Design the link from shoulder to elbow of a 115 kg palletizing robot; 300 a year. Datum: shoulder axis in the robot's middle plane; x ahead, y across, z toward the elbow, mm.

- Shoulder reducer: face at y 15, pilot 256, twenty-four M12 on a 286 circle. Peak 15,000 N m.
- Elbow reducer, axis at z 1,150: face at y −25, diameter 226, M12 on a 194 circle in three groups of five, 13° apart. Peak 8,700 N m.
- Shoulder stops: two dampers on the turret, 193 below the axis at y −5, caps at x −79 and 61, 120 kN. They must be met 1.5° past −60° and +76°.
- Elbow dampers, 40 × 32, M8 studs, 75 kN: seats at x 113, y −5, z 915, facing ahead, and x −48, y 63, z 946, facing back.
- Harness post: face at y −104, four M8 at x −45 ± 12, z 690 ± 43.

The two reducer faces lie 40 mm apart across the arm, so the link has to be cranked as well as hollow. A sand casting gives both, and ductile iron stands the stop shocks.

The shank is a closed box with 13 mm walls, but 8 mm is left between its core and the bored recess for the shoulder reducer. It narrows from a hub of 170 mm radius to 256 mm deep, and then 228 mm below the head, as the bending moment falls toward the elbow. Two windows on the far side hold the core and let the sand out.

The M12 screws, of class 12.9, carry the torque by friction. At the shoulder, 24 × 70 kN × 0.15 × 0.143 m gives 36 kN m against 15. At the elbow, fifteen screws give 15 kN m against 8.7. The elbow's heads lie in three curved pockets.

Two lugs, 48 mm wide, are cast on the front and back of the hub, about level with its axis, so that each swings down and meets its damper squarely. One elbow damper is sunk in a pocket, and the other stands on a boss.

CAD program (build123d, mm):

```python
"""Lower arm."""

import math
from functools import cache
from typing import NamedTuple
from build123d import *

class Screws(NamedTuple):
    """A pattern of cap screws. Across an axis, places are (y, z) for x, (x, z) for y and (x, y) for z."""

    side: str  # the side on which the heads lie, such as "+z"
    spots: list
    m: int
    length: int
    seat: float  # where the heads bear
    joint: float  # where the tapped holes begin

    @property
    def way(self):
        return -1 if self.side[0] == "+" else 1

    @property
    def tapped(self):
        return self.length - abs(self.joint - self.seat) + 2 * PITCH[self.m]

    def moved(self, du=0, dv=0, dh=0):
        return self._replace(spots=[(u + du, v + dv) for u, v in self.spots], seat=self.seat + dh, joint=self.joint + dh)


class Damper(NamedTuple):
    """A buffer that takes one overrun by being crushed, and is then changed."""

    d: int
    height: int
    m: int  # of its stud
    stud: int
    stroke: int
    force: int  # kN


def polar(radius, angle, at=(0, 0)):
    return (at[0] + radius * math.cos(math.radians(angle)), at[1] + radius * math.sin(math.radians(angle)))


def ring(circle, count, first=0):
    return [polar(circle / 2, first + 360 * k / count) for k in range(count)]


def groups(circle, middles, count, step):
    return [polar(circle / 2, middle + step * (k - (count - 1) / 2)) for middle in middles for k in range(count)]


def grid(us, vs):
    return [(u, v) for u in us for v in vs]


SHOULDER_OUT = 325
ARM = 1150
RANGE = {"S": (-180, 180), "L": (-60, 76), "U": (-86, 101), "B": (-40, 147), "T": (-210, 210)}
DRAFT, STOCK, LEAD_IN, BLEND = 1.2, 4, 0.8, 6
PITCH = {3: 0.5, 4: 0.7, 5: 0.8, 6: 1, 8: 1.25, 10: 1.5, 12: 1.75, 16: 2, 20: 2.5}
TAP_DRILL = {3: 2.5, 4: 3.3, 5: 4.2, 6: 5, 8: 6.8, 10: 8.5, 12: 10.2, 16: 14, 20: 17.5}
CLEARANCE = {3: 3.4, 4: 4.5, 5: 5.5, 6: 6.6, 8: 9, 10: 11, 12: 13.5, 16: 17.5}
COUNTERBORE = {5: 10, 6: 11, 8: 15, 10: 18, 12: 20, 16: 26}
DRILL_POINT, TOOLING_HOLE = 140, 9
USER_THREAD, USER_THREAD_DEPTH = 6, 10  # holes for the user's own brackets
PLUG, PLUG_PITCH, PLUG_LENGTH, PLUG_SINK = 10, 1, 8, 1.5  # grease plugs to DIN 906
KEEL_BLOCK_SPAN = (296, 336)
L_DAMPER = Damper(36, 50, 8, 16, 32, 120)
L_CARRIER = 312
L_CARRIER_SPAN = (15, 148)
L_PILOT = 256
L_CARRIER_SCREWS = Screws("-y", ring(286, 24, 7.5), 12, 100, -62, L_CARRIER_SPAN[0])
HUB_R, HEAD_R, ARM_PARTING, ARM_WALL = 170, 152, -5, 13
ARM_WAIST = [(128, 330, 600), (114, 880, 400)]  # half depth, height, radius
ARM_NEAR, ARM_FAR, HEAD_NEAR, HEAD_FAR = -76, 66, -84, 33
ARM_CRANK = [(ARM_NEAR, -260, 20), (ARM_FAR, -260, 20), (ARM_FAR, 235, 200), (100, 380, 300), (100, 590, 300), (HEAD_FAR, 870, 300), (HEAD_FAR, 1400, 20),
             (HEAD_NEAR, 1400, 20), (HEAD_NEAR, 1095, 200), (-124, 965, 160), (-96, 790, 400), (-96, 680, 200), (ARM_NEAR, 570, 300)]  # y, z, radius
HUB_DISC_R, HUB_DISC_FACE, HUB_FLOOR, HUB_SEAT = 130, -88, -58, 20
LUG, LUG_HALF, OVERRUN = [(0, -130, 4), (0, -204, 5), (28, -198, 10), (86, -76, 4)], 24, 1.5
PAD_FACE, PAD_SPAN, PAD_HEIGHT = -104, (-92, 78), (612, 778)
EYE_AT, EYE, CORE_HOLE_AT, CORE_HOLE = (28, 706), ((92, 3), (66, 6)), (18, 900), 46  # the eye's two steps: diameter, depth
ARM_WINDOWS, ARM_WINDOW_R = [(330, 400), (620, 690)], 48  # core windows in the far side
HUB_PLUG_ANGLE, HUB_PLUG_AT, HEAD_PLUG_AT = -30, -35, (-38, ARM - 34)
ARM_TOOLING = [(-112, 140), (112, 140), (0, 590)]  # drain holes, which also clamp the casting beside its seats
BUFFER_AT, BUFFER_FACE, BUFFER_POCKET, BUFFER = (ARM_PARTING, 915), 113, 44, Damper(40, 32, 8, 20, 18, 75)
TOP_BUFFER_AT = (63, ARM - 204)
TOP_BUFFER_FACE = -48
STOP_BOSS_SPAN = (40, 86)
STOP_BOSS = [(TOP_BUFFER_FACE - STOCK, ARM - 244, 10), (47, ARM - 244, 12), (-35, ARM - 180, 10), (TOP_BUFFER_FACE - STOCK, ARM - 180, 5)]  # x, z, radius
HEAD_HOLES = [polar(124, angle, (0, ARM)) for angle in (45, 90, 135)]
SHANK_PAD_AT, SHANK_PAD, SHANK_PAD_FACE, SHANK_PAD_PITCH = (70, 393), (24, 56), ARM_NEAR - 3, 32
SHANK_PAD_HOLES = [(SHANK_PAD_AT[0], SHANK_PAD_AT[1] + way * SHANK_PAD_PITCH / 2) for way in (-1, 1)]
U_CARRIER = 226
U_CARRIER_SPAN = (-25, 90)
KIDNEY_CIRCLE = 194
KIDNEYS = (30, 150, 270)
KIDNEY_STEP = 13
KIDNEY_WIDTH = 24
U_CARRIER_SCREWS = Screws("-y", groups(KIDNEY_CIRCLE, KIDNEYS, 5, KIDNEY_STEP), 12, 60, -66, U_CARRIER_SPAN[0])
POST_AT = (-45, 690)
POST_FLANGE = 12
POST_SCREWS = Screws("-y", grid((-12, 12), (-43, 43)), 8, 25, PAD_FACE - POST_FLANGE, PAD_FACE).moved(*POST_AT)


def point(axis, u, v, h):
    return Vector({"x": (h, u, v), "y": (u, h, v), "z": (u, v, h)}[axis[-1]])


def frame(axis, at=(0, 0), h=0, turn=0):
    """Where a piece goes whose own z lies along that axis, and whose own x is turned from u toward v."""
    return Location(Plane(point(axis, *at, h), point(axis, *polar(1, turn), 0), point(axis, 0, 0, -1 if axis[0] == "-" else 1)))


def filleted(corners):
    """The corner circles of a polygon of (u, v, radius), listed anticlockwise; a hollow corner's radius turns negative."""
    circles = []
    for before, (u, v, r), after in zip([corners[-1], *corners], corners, [*corners[1:], corners[0]]):
        a, b = (Vector(p[0] - u, p[1] - v).normalized() for p in (before, after))
        centre = Vector(u, v) + (a + b) * (r / abs(a.cross(b).Z))
        circles.append((centre.X, centre.Y, math.copysign(r, b.cross(a).Z)))
    return circles


def oblong(us, vs, r):
    (u0, u1), (v0, v1) = sorted(us), sorted(vs)
    return filleted([(u0, v0, r), (u1, v0, r), (u1, v1, r), (u0, v1, r)])


def centred(at, size, radius):
    return oblong(*[(middle - length / 2, middle + length / 2) for middle, length in zip(at, size)], radius)


def belt(axis, circles, h, inset=0):
    """The outline of a belt laid anticlockwise round circles (u, v, radius); it passes inside those of negative radius."""
    circles = [(u, v, r - inset) for u, v, r in circles]
    if len(circles) == 1:
        return Wire.make_circle(circles[0][2], Plane(frame(axis[-1], circles[0][:2], h, 17)))
    normals = [math.degrees(math.atan2(b[1] - a[1], b[0] - a[0]) - math.acos((a[2] - b[2]) / math.dist(a[:2], b[:2]))) for a, b in zip(circles, [*circles[1:], circles[0]])]
    on = lambda c, angle: point(axis, *polar(c[2], angle, c), h)
    edges = []
    for circle, following, start, end in zip(circles, [*circles[1:], circles[0]], [normals[-1], *normals], normals):
        if circle[2]:
            sweep = (end - start) % 360 if circle[2] > 0 else -((start - end) % 360)
            edges.append(Edge.make_three_point_arc(on(circle, start), on(circle, start + sweep / 2), on(circle, end)))
        edges.append(Edge.make_line(on(circle, end), on(following, end)))
    return Wire(edges)


def rim(solid, axis, h):
    """The edges that lie flat at that height."""
    k = "xyz".index(axis[-1])
    return [e for e in solid.edges() if all(abs(tuple(e @ t)[k] - h) < 1e-4 for t in (0, 0.3, 1))]


def prism(axis, circles, h0, h1, draft=0, edge=0):
    """The outline drawn from h0 to h1, leaning in by the draft, with its far edge rounded."""
    if draft:
        solid = Solid.make_loft([belt(axis, circles, h0), belt(axis, circles, h1, abs(h1 - h0) * math.tan(math.radians(draft)))], ruled=True)
    else:
        solid = Solid.extrude(Face(belt(axis, circles, h0)), point(axis, 0, 0, h1 - h0))
    return solid.fillet(edge, rim(solid, axis, h1)) if edge else solid


def slab(axis, circles, h0, parting, h1, edges=(0, 0), drafts=(DRAFT, DRAFT)):
    """A cast body that leans in both ways from its parting."""
    return prism(axis, circles, parting, h0, drafts[0], edges[0]).fuse(prism(axis, circles, parting, h1, drafts[1], edges[1]))


def rod(axis, d, h0, h1, at=(0, 0)):
    return Solid.make_cylinder(d / 2, abs(h1 - h0), Plane(frame(axis[-1], at, min(h0, h1), 17)))


def block(xs, ys, zs):
    return Solid.make_box(*(abs(b - a) for a, b in (xs, ys, zs)), Plane((min(xs), min(ys), min(zs))))


def chamfered(profile):
    """A turned profile of (diameter, height) corners; a third number chamfers that corner."""
    corners = []
    for before, (d, h, *size), after in zip([profile[-1], *profile], profile, [*profile[1:], profile[0]]):
        for other in (before, after) if size else ():
            share = size[0] / math.hypot((other[0] - d) / 2, other[1] - h)
            corners.append((d + (other[0] - d) * share, h + (other[1] - h) * share))
        corners += [] if size else [(d, h)]
    return corners


def section(axis, profile, at=(0, 0)):
    """The sketch of a turned profile, in a plane through its axis."""
    return Face(Wire.make_polygon([point(axis, *polar(d / 2, 17, at), h) for d, h in chamfered(profile)]))


def spun(axis, profile, at=(0, 0), radius=0):
    """The turned profile revolved about the axis; a radius rounds the corners that lie off the axis."""
    half, centre = section(axis, profile, at), Axis(point(axis, *at, 0), point(axis, 0, 0, 1))
    if radius:
        half = half.fillet_2d(radius, [v for v in half.vertices() if (Vector(v) - centre.position).cross(centre.direction).length > 1e-6])
    return Solid.revolve(half, 360, centre)


def seat(axis, d, mouth, floor, at=(0, 0)):
    """A bored seat with a lead-in at its mouth."""
    way = math.copysign(LEAD_IN, floor - mouth)
    return spun(axis, [(0, mouth), (d + 2 * LEAD_IN, mouth), (d, mouth + way), (d, floor), (0, floor)], at)


def rods(axis, d, h0, h1, spots):
    return [rod(axis, d, h0, h1, at) for at in spots]


def threaded(side, spots, m, face, depth):
    """Blind tapped holes: the thread, two pitches of core hole and the drill's point."""
    way, core = -1 if side[0] == "+" else 1, TAP_DRILL[m]
    end, floor = face + way * depth, face + way * (depth + 2 * PITCH[m])
    tip = floor + way * core / 2 / math.tan(math.radians(DRILL_POINT / 2))
    return [spun(side, [(0, face - way * 0.5), (m, face - way * 0.5), (m, end), (core, end), (core, floor), (0, tip)], at) for at in spots]


def tapped(screws, through=None):
    if through is not None:
        return rods(screws.side, screws.m, screws.joint, through, screws.spots)
    return threaded(screws.side, screws.spots, screws.m, screws.joint, screws.tapped)


def plug_hole(depth):
    """A grease hole, down from z = 0, tapped for its plug."""
    thread, core = PLUG_SINK + PLUG_LENGTH + 3 * PLUG_PITCH, PLUG - PLUG_PITCH
    return spun("z", [(0, 3), (PLUG, 3), (PLUG, -thread), (core, -thread), (core, -depth), (0, -depth)])


def stud_hole(damper):
    """Down from z = 0."""
    return threaded("+z", [(0, 0)], damper.m, 0, damper.stud + 3)[0]


def user_holes(side, spots, face):
    return threaded(side, spots, USER_THREAD, face, USER_THREAD_DEPTH)


def clearance(screws, mouth=None):
    """Through holes for the screws, counterbored from the mouth if there is one."""
    d, end = CLEARANCE[screws.m], screws.joint + screws.way * 0.5
    if mouth is None:
        return rods(screws.side, d, screws.seat, end, screws.spots)
    wide = COUNTERBORE[screws.m]
    return [spun(screws.side, [(0, mouth), (wide, mouth), (wide, screws.seat), (d, screws.seat), (d, end), (0, end)], at) for at in screws.spots]


def cut(*tools):
    add([solid for tool in tools for solid in (tool if isinstance(tool, list) else [tool])], mode=Mode.SUBTRACT)


def blend(addition, radius=BLEND):
    """Adds a cast body, with a fillet in the seam."""
    add(addition)
    fillet(edges(Select.NEW), radius)


HUB_PLUG = Rot(0, -HUB_PLUG_ANGLE, 0) * frame("+x", (HUB_PLUG_AT, 0), HUB_R)
HEAD_PLUG = frame("-y", HEAD_PLUG_AT, HEAD_NEAR)


def arm_body(inset, ends):
    """The lower arm's side outline, cranked across its width and rounded; ends are its circles at the shoulder and at the elbow."""
    front = [(half + r, z, -r) for half, z, r in ARM_WAIST]
    side = [*ends[0], *((u, v, r - inset) for u, v, r in front), *ends[1], *((-u, v, r - inset) for u, v, r in front[::-1])]
    body = slab("y", side, -140, ARM_PARTING, 115) & prism("x", [(u, v, r - inset) for u, v, r in filleted(ARM_CRANK)], -200, 200)
    body = body.solids()[0]
    for way, radius in ((-1, 21 - inset * 0.7), (1, 10)):
        faces = [f for f in body.faces() if f.normal_at().Y * way > 0.8]
        edges = [e for f in faces for e in f.edges()]
        body = body.fillet(radius, [e for e in edges if sum(e.is_same(other) for other in edges) == 1])
    return body


@cache
def arm_skin():
    with BuildPart() as skin:
        add(arm_body(0, ([(0, 0, HUB_R)], [(0, ARM, HEAD_R)])))
        blend(prism("y", [(0, 0, HUB_DISC_R + 1)], ARM_NEAR + 4, HUB_DISC_FACE, 4, 3))
        blend(prism("y", oblong(PAD_SPAN, PAD_HEIGHT, 14), ARM_NEAR + 2, PAD_FACE - STOCK, 4))
        for way, face, end in zip((-1, 1), KEEL_BLOCK_SPAN, RANGE["L"]):
            lug = filleted([(face - SHOULDER_OUT + way * (L_DAMPER.height + u), z, r) for u, z, r in LUG[::way]])
            blend(Rot(0, -end - way * OVERRUN, 0) * slab("y", lug, ARM_PARTING - LUG_HALF, ARM_PARTING, ARM_PARTING + LUG_HALF, (3, 3)))
        add(prism("y", centred(SHANK_PAD_AT, SHANK_PAD, 8), ARM_NEAR + 2, SHANK_PAD_FACE, 10, 1))
        blend(prism("y", filleted(STOP_BOSS), HEAD_FAR - 4, STOP_BOSS_SPAN[1], DRAFT, 3), 4)
    return skin.part


@cache
def arm_room():
    """The core of the shank, with the windows that carry it."""
    ends = [(-93, 225, 30), (93, 225, 30)], [(80, 968, 28), (-80, 968, 28)]
    with BuildPart() as room:
        add(arm_body(ARM_WALL, ends))
        add(prism("y", [(-136, 108, 8), (0, 0, 5 - HUB_R), (136, 108, 8), (106, 232, 16), (-106, 232, 16)], ARM_FAR - ARM_WALL - 2, ARM_NEAR + ARM_WALL + 4, 0, 6))
        add(prism("y", [(-104, ARM - 132, 14), (-93, 962, 14), (93, 962, 14), (104, ARM - 132, 14), (0, ARM, -HEAD_R)], HEAD_FAR - ARM_WALL - 2, HEAD_NEAR + 8, 0, 8))
        cut(prism("y", oblong(PAD_SPAN, PAD_HEIGHT, 14), PAD_FACE, PAD_FACE + 26, 20), prism("x", [(*BUFFER_AT, 32)], BUFFER_FACE + 13, BUFFER_FACE - 34, 10))
        add(prism("y", centred(SHANK_PAD_AT, [size + 6 for size in SHANK_PAD], 8), ARM_NEAR + ARM_WALL + 2, SHANK_PAD_FACE + ARM_WALL + 2, 10))  # keeps the wall even behind the small pad
        add([prism("y", [(0, z, ARM_WINDOW_R) for z in span], 20, 110) for span in ARM_WINDOWS])
        add(rod("y", CORE_HOLE, -135, -60, CORE_HOLE_AT))
    return room.part


@cache
def arm_cups():
    """The hollows that take the two reducers and the lower buffer."""
    hub = [(0, HUB_FLOOR), (L_PILOT - 10, HUB_FLOOR), (L_PILOT - 6, L_CARRIER_SPAN[0] + STOCK), (L_CARRIER - 7, L_CARRIER_SPAN[0] + STOCK), (L_CARRIER - 4, ARM_FAR + 20), (0, ARM_FAR + 20)]
    land = U_CARRIER_SPAN[0] + STOCK
    head = [(0, -62), (140, -62), (146, land), (U_CARRIER + 14, land), (U_CARRIER + 18, -54), (2 * (HEAD_R - ARM_WALL) - 2, -54), (2 * (HEAD_R - ARM_WALL) + 2, HEAD_FAR + 20), (0, HEAD_FAR + 20)]
    return [spun("y", hub, radius=5), spun("y", head, (0, ARM), 4), rod("x", BUFFER_POCKET, BUFFER_FACE, HUB_R, BUFFER_AT)]


def kidney_outline(middle, width=KIDNEY_WIDTH):
    with BuildSketch(Plane.XZ.offset(-U_CARRIER_SCREWS.seat)) as slot:
        SlotArc(Edge.make_circle(KIDNEY_CIRCLE / 2, start_angle=middle - 2 * KIDNEY_STEP, end_angle=middle + 2 * KIDNEY_STEP), width)
    return Pos(0, 0, ARM) * slot.sketch.face().outer_wire()


def kidney(middle):
    return Solid.extrude(Face(kidney_outline(middle)), (0, -60, 0))


head = U_CARRIER_SCREWS.moved(0, ARM)
with BuildPart() as arm:
    add(arm_skin())
    cut(arm_room(), arm_cups())
    cut(rod("y", L_CARRIER + 2, L_CARRIER_SPAN[0], ARM_FAR + 1))
    cut(seat("y", L_PILOT, L_CARRIER_SPAN[0], L_CARRIER_SPAN[0] - HUB_SEAT), seat("y", U_CARRIER, U_CARRIER_SPAN[0] + 4, U_CARRIER_SPAN[0], (0, ARM)))
    cut(block((-120, 110), (PAD_FACE - 10, PAD_FACE), (PAD_HEIGHT[0] - 5, PAD_HEIGHT[1] + 5)), [rod("y", d, PAD_FACE, PAD_FACE + depth, EYE_AT) for d, depth in EYE])
    cut([kidney(middle) for middle in KIDNEYS])
    cut(clearance(L_CARRIER_SCREWS, HUB_DISC_FACE - 1), clearance(head), tapped(POST_SCREWS))
    cut(frame("+x", BUFFER_AT, BUFFER_FACE) * stud_hole(BUFFER), rods("y", TOOLING_HOLE, -130, 110, ARM_TOOLING))
    cut(block((TOP_BUFFER_FACE - 10, TOP_BUFFER_FACE), (STOP_BOSS_SPAN[0], STOP_BOSS_SPAN[1] + 1), (ARM - 245, ARM - 165)), frame("-x", TOP_BUFFER_AT, TOP_BUFFER_FACE) * stud_hole(BUFFER))
    cut(user_holes("-y", HEAD_HOLES, HEAD_NEAR), user_holes("-y", SHANK_PAD_HOLES, SHANK_PAD_FACE))
    cut(HUB_PLUG * plug_hole(HUB_R - L_PILOT / 2 + 7), HEAD_PLUG * plug_hole(24))

result = arm.part
```
